Staff switch, stop and charge a photo booth robot at one place on its back. This part carries the devices there and covers an opening of 206 × 116 mm in the body. Four M4 threads lie 120 mm to either side of the opening's middle and 55 mm above and below it.

It has to hold:
- a 22 mm emergency stop button with a 40 mm head, struck with up to 100 N;
- a rotary main switch with a 12 mm shaft hole, four M4 screws on a 48 mm square, a 64 mm square front plate and a 58 mm square body behind;
- a charge socket with a 23.6 mm body, a 26 × 31 mm flange and two M3 screws, at the flange's top left and bottom right, 19 mm apart across and 24 mm apart in height;
- an 80 mm fan with a 76 mm bore, a 35 mm hub and M4 holes on a 71.5 mm square, blowing out, safe from fingers.

200 a year, indoors.

Everything fits in one row if the fan takes the middle. The stop button stands alone, 74 mm to the right, where a palm finds it without touching the main switch. The main switch sits 73 mm to the left and 20 mm up, with the charge socket 55 mm below it; their front plates are 7.5 mm apart. It is tight: the switch's body clears the fan by 4 mm and the opening's edge by 1 mm.

The plate is 260 × 140 × 2 mm DC01, laser-cut and powder coated. It overlaps the opening by 27 mm at the sides and 12 mm above and below. A 100 N blow on the button bends it with about 3.7 N m, which is 47 MPa beside the 22.3 mm hole.

The fan's grille is cut in the same sheet: nine slots, 4 mm wide and 7 mm apart. They keep fingers out and leave about 1,790 mm² open in front of the fan's blades, half of their ring.

The model, in build123d:

```python
"""Switch panel."""

import math
from build123d import *

SIDES = (-1, 1)


def corners(x, y, about=(0, 0)):
    return [(about[0] + a * x, about[1] + b * y) for a in SIDES for b in SIDES]


CLEAR = {3: 3.4, 4: 4.5, 5: 5.5, 6: 6.6, 8: 9}  # clearance holes
SWITCH_MID = 805
SWITCH_PANEL = (260, 140, 2)
SWITCH_BOLTS = corners(120, 55, (0, SWITCH_MID))
FAN_BORE = 76
FAN_BOLTS = corners(35.75, 35.75)
GRILLE_SLOT, GRILLE_PITCH = 4, 7
STOP_AT, STOP_HOLE = (74, 0), 22.3  # for a 22 mm button
MAIN_AT, CHARGE_AT = (-73, 20), (-73, -35)
CHARGE_HOLE = 24
CHARGE_FIX = [(s * 9.5, -s * 12) for s in SIDES]
CHARGE_BOLTS = [(CHARGE_AT[0] + x, CHARGE_AT[1] + y) for x, y in CHARGE_FIX]
MAIN_BOLTS = corners(24, 24)
MAIN_HOLE = 12

with BuildPart() as panel:
    with BuildSketch():
        RectangleRounded(*SWITCH_PANEL[:2], 10)
        for row in range(-4, 5):  # the fan's grille
            with Locations((0, row * GRILLE_PITCH)):
                SlotOverall(round(2 * math.sqrt((FAN_BORE / 2) ** 2 - (row * GRILLE_PITCH) ** 2)), GRILLE_SLOT, mode=Mode.SUBTRACT)
    extrude(amount=SWITCH_PANEL[2])
    for points, diameter in (([STOP_AT], STOP_HOLE), ([MAIN_AT], MAIN_HOLE), ([CHARGE_AT], CHARGE_HOLE), (CHARGE_BOLTS, CLEAR[3]), (FAN_BOLTS + [(MAIN_AT[0] + x, MAIN_AT[1] + y) for x, y in MAIN_BOLTS] + [(x, y - SWITCH_MID) for x, y in SWITCH_BOLTS], CLEAR[4])):
        with Locations(*points):
            Hole(diameter / 2)

result = panel.part
```
